This part carries one corner of a bench, between a floor flange and a pipe tee. Heights are from the floor, on one vertical axis. The flange's socket opens upwards at 26 mm and has the parallel thread Rp 1 1/2. The tee's socket opens downwards at 203 mm and has the taper thread Rc 1 1/2. Both are to ISO 7-1, and each joint is tight with 17.5 mm engaged.

The worst load is 1,600 N straight down, together with 100 N sideways at the floor. Assembly puts up to about 200 N m of wrench torque through it. A screwdriver 60 mm across must pass upright with its axis 57 mm from the leg's, so stay within 27 mm of the axis. The bench is used indoors, and its frame is painted as a whole once it has been screwed together. Quantity: 800 a year.

Both sockets take a 1 1/2 inch pipe end, so the leg is a length of that pipe: mild steel S235, 48.3 mm outside, 3.7 mm wall. At 24.2 mm from the axis it clears the driver. The faces are 177 mm apart, and 17.5 mm enters each socket, which makes 212 mm.

The thread root is the weakest section, with about 2 mm of wall left. The weight gives 6 MPa there. The side load, 203 mm below the tee's mouth, gives 20 N m and 7.5 MPa. Wrenching gives about 37 MPa in shear, far below yield.

The same taper thread at both ends suits both sockets, so the leg can go in either way up. Each thread is 20 mm long with a 3 mm run-out, so 2.5 mm shows at each joint for the painter to brush. A 2 mm chamfer leads it in. Each pipe is sawn, threaded on a lathe and left bare.

The part in OpenSCAD (millimetres):

```openscad
// Leg, upright along z; z = 0 is its lower end, 8.5 mm above the floor.

$fn = 96;

RAIL_Z = 251;
PIPE_D = 48.3;
PIPE_WALL = 3.7;
THREAD_D = 47.8;
MAKE_UP = 17.5;  // 12.7 by hand and two turns with the wrench
THREAD_L = 20;
RUN_OUT = 3;
PIPE_CHAMFER = 2;
TEE_REACH = 48;
FOOT_H = 26;
LEG_L = RAIL_Z - TEE_REACH - FOOT_H + 2 * MAKE_UP;

module tube(length) {
    bore = PIPE_D / 2 - PIPE_WALL;
    crest = THREAD_D / 2;
    end = [
        [bore, 0],
        [crest - PIPE_CHAMFER, 0],
        [crest, PIPE_CHAMFER],
        if (length > 2 * THREAD_L)
            each [[crest, THREAD_L], [PIPE_D / 2, THREAD_L + RUN_OUT]]
    ];
    rotate_extrude()
        polygon(concat(
            end,
            [for (i = [len(end) - 1 : -1 : 0]) [end[i][0], length - end[i][1]]]
        ));
}

tube(LEG_L);
```
